- Gives a 20 kg sewer crawler its grip on wet concrete, clay and plastic pipe.
- Datum: inner sidewall, on the wheel's axis; z points outward.
- Aluminium hub: 100 mm rim from z 0 to 27 with a 2 mm chamfer, then a flat face down to 54 mm, then a 54 mm nose to z 40.
- Rolling diameter 150 mm, as the gearing expects; outer sidewall at z 40.
- It works on flat floors and in round pipes from 300 mm. There its inner sidewall runs 70 mm from the crawler's middle plane, so the wall meets it at up to 47 degrees.
- Up to 98 N on one wheel, and 9.3 N m of torque.
- The budget covers one simple mould; 240 a year.

On a flat floor the full 150 mm tread runs, 20 mm wide. In a round pipe the wall meets the outer shoulder, so that falls away in two cones of about 24 and 42 degrees, to 140 and then 124 mm. Even at 47 degrees the wall is less than 6 degrees steeper than the outer cone, so the rubber needs little give to bear on more than its edge.

Fifty-two cross grooves, 2.2 mm deep, give edges that bite through slime. They are 1.8 mm wide at the floor and about 4.3 mm at the mouth, so grit is pushed out.

Natural rubber is pressed and cured straight onto the primed hub. The peak torque loads the bond on the rim with 9.3 / 0.05 = 186 N, under 0.03 MPa, so no mechanical lock is needed.

The mould parts at the inner sidewall, where the tyre is widest. The groove floors never rise toward the outer side and run out at the shoulder, so the tyre draws out along its axis and the mould needs no sliding segments.

CAD program (CadQuery, mm):

```python
"""Tyre. z points outward along the wheel's axis; the inner sidewall, the brief's datum, lies at z = 93."""

import cadquery as cq

WHEEL_D = 150
TYRE_IN = 93
RIM_OUT = 120
TYRE_OUT = 133
RIM_D = 100
HUB_CAP_D = 54
TREAD = [(WHEEL_D, TYRE_IN), (WHEEL_D, 113), (140, 124), (124, TYRE_OUT)]  # diameter, place
RIBS, RIB_DEPTH, RIB_GAP = 52, 2.2, (4.4, 1.8)

tyre = (
    cq.Workplane("XZ")
    .polyline([(RIM_D / 2, TYRE_IN), *[(d / 2, z) for d, z in TREAD], (HUB_CAP_D / 2, TYRE_OUT)])
    .lineTo(HUB_CAP_D / 2, RIM_OUT + 2)
    .tangentArcPoint((2, -2))
    .lineTo(RIM_D / 2 - 2, RIM_OUT)
    .lineTo(RIM_D / 2, RIM_OUT - 2)
    .close()
    .revolve(360, (0, 0, 0), (0, 1, 0))
)

# grooves cross the tread and run out down the shoulder
stations = [
    (d / 2, z + off, depth)
    for (d, z), off, depth in zip(TREAD, (-0.5, 0, 0, 0.5), (RIB_DEPTH, RIB_DEPTH, 1.2 * RIB_DEPTH, 0.4))
]
mouth, floor = RIB_GAP[0] / 2 + 0.5, RIB_GAP[1] / 2
groove = cq.Solid.makeLoft(
    [
        cq.Wire.makePolygon(
            [
                cq.Vector(r - depth, -floor, z),
                cq.Vector(r + 1, -mouth, z),
                cq.Vector(r + 1, mouth, z),
                cq.Vector(r - depth, floor, z),
            ],
            close=True,
        )
        for r, z, depth in stations
    ],
    True,
)
grooves = cq.Workplane("XY").polarArray(0, 0, 360, RIBS).eachpoint(lambda loc: groove.moved(loc))

result = tyre.cut(grooves)
```
